- The job: give an upright lift guide a firm, adjustable fixing on a frame rail.
- The rail is rectangular tube with a 4 mm wall and a flat face 104 mm high. Datum: that face, at the rail's mid-height.
- The guide's own lug is 10 mm thick, with a level slot 17 x 11 mm centred on the datum point. It stands 17 mm off the rail's face, give or take 2 mm, since neither weldment is machined. Shims 50 x 50 mm fill what is left.
- Forces from the guide: 0.6 kN square to the rail, 1.8 kN along it.
- Guides are taken off for service from the inner side only.
- Indoors; 480 a year.

An M10 bolt suits the slot, but the rail's 4 mm wall would hold fewer than three of its threads, and nobody can put a nut inside the tube. So I weld a block to the rail and tap that.

It is laser-cut S235, 50 x 60 mm and 15 mm thick. The thickness leaves 2 mm for shims, so 0 to 4 mm of packs take up the error both ways. A 25 mm bolt then has 11 to 15 mm of thread. With no shim its end comes level with the block's back, so the hole must go on into the rail.

The 50 mm width matches the shims. The force along the rail is carried by friction under the bolt. The thread is cut after welding, so that heat and spatter cannot spoil it. By then the rail closes the back of the hole, and a tap cannot cut full thread to the bottom of a closed hole. So block and rail wall are drilled through at 8.5 mm and tapped in one pass, 19 mm deep in all. That also leaves room for a bolt slightly over length, which would otherwise meet the rail before it clamps the lug.

The model, in OpenSCAD:

```openscad
// Channel seat, about its own middle, which lies 7.5 mm off the rail's face. X runs along the rail, Y up.

$fn = 96;

CHEEK_T = 15;
CHANNEL_SEAT = [50, 60];
outline = CHANNEL_SEAT;
thickness = CHEEK_T;
holes = [[0, 0, 10]];
corner = 2;

module flat() {
    difference() {
        offset(r = corner)
            square([outline[0] - 2 * corner, outline[1] - 2 * corner], center = true);
        for (h = holes)
            translate([h[0], h[1]])
                circle(d = h[2]);
    }
}

linear_extrude(height = thickness, center = true)
    flat();
```
